On each driven wheel of a robot, a hub is pulled onto a 17 mm axle by an M8 end screw. Something must keep the hub 6.5 mm away from the outer bearing and pass the clamping force to it.

- The bearing's inner ring is 24.4 mm across its face. Outside that is a rubber seal, which must not be touched.
- The hub's inner face is flat and square to the axle. Its bore has a 0.5 mm chamfer there, and a 5 mm wide keyway runs out through the face, reaching 10.8 mm from the axis.
- The clamping force can reach 10 kN.
- It turns with the axle, and slides on by hand.
- Indoor use, 20 a year.

The force runs straight through from hub to inner ring, so a plain ring is enough. I turn it from C45, ream the bore and blacken it.

Its length is the 6.5 mm gap. The bore is 17.1 mm, 0.1 mm over the axle, so it slides on by hand and stays close to centre. The outside is 22 mm: 1.2 mm inside the edge of the bearing's inner ring all round, and so clear of the seal.

Both ends have 0.3 mm chamfers, which keep burrs off the faces that set the hub square. They leave an end face of about 114 mm². The hub's chamfer and keyway cut the contact there to about 97 mm², so 10 kN presses with 103 MPa. C45 carries that without settling, and the end screw keeps its tension.

The part in CadQuery (millimetres):

```python
"""Axle spacer."""

import cadquery as cq

BEARING_BORE = 17
BEARING_W = 12
BEARING_AT = (43.5, 61.5)
COLLAR_D = 22
HUB_FLOOR = 80
AXLE_SPACER_L, AXLE_SPACER_BORE, AXLE_SPACER_EDGE = HUB_FLOOR - BEARING_AT[1] - BEARING_W, BEARING_BORE + 0.1, 0.3
outside = COLLAR_D
bore = AXLE_SPACER_BORE
length = AXLE_SPACER_L
chamfers = AXLE_SPACER_EDGE

result = (
    cq.Workplane("XY")
    .circle(outside / 2)
    .circle(bore / 2)
    .extrude(length)
    .edges("%CIRCLE")
    .chamfer(chamfers)
)
```
